Above the turning deck of a welding robot, a plastic clamp grips four cables so that they twist below it and not at their plugs. The clamp is 20 mm thick, and its underside must stand 90 mm above two 16 mm round bosses on the deck, 92 mm apart. An M6 screw runs down through the clamp into each boss. Design the support that goes round each screw. The cables can pull sideways with about 100 N in all. The place is dry and under a hood, and 120 pieces a year are needed.

Each support only has to hold a distance and let the screw clamp everything together, so a sawn piece of tube is enough. It is S235, 12.7 mm outside with a 3 mm wall, 90 mm long and zinc plated.

The 6.7 mm bore guides the M6 screw closely, which keeps the post central, and the outside stays within the 16 mm boss. The screw's head bears on the plastic clamp, so it is tightened to only about 2.5 kN, which presses the 91 mm² of section with some 27 MPa.

Half of the sideways pull, 50 N at the clamp's mid-height, bends a post with 5 N m. On its 186 mm³ of section modulus that is 27 MPa, no more than the pressure from the screw, so the joint just stays closed while the screw is freshly tightened. The plastic creeps and the screw's force fades, and then the foot opens slightly on one side at full pull. The post still stands: its edge lies 6.35 mm from the screw's axis, so 5 N m / 6.35 mm = 0.8 kN holds it down. Put a 12 mm washer under each screw's head to slow the creep: it presses the plastic with 32 MPa, where the bare head would press it with 56 MPa. Square, burr-free ends are all that the saw has to deliver.

The part in CadQuery (millimetres):

```python
"""Clamp post, upright along z. The origin is at its middle, so it stands on the boss at z = -45."""

import cadquery as cq

STOCK = 3  # the bosses stand this much above the face of the motor on the deck
J1_MOTOR_Z = 192
HARNESS_CLAMP_Z = 285
CLAMP_POST = (12.7, 3)
CLAMP_POST_L = HARNESS_CLAMP_Z - J1_MOTOR_Z - STOCK

d, wall = CLAMP_POST

result = (
    cq.Workplane("XY", origin=(0, 0, -CLAMP_POST_L / 2))
    .circle(d / 2)
    .circle(d / 2 - wall)
    .extrude(CLAMP_POST_L)
)
```
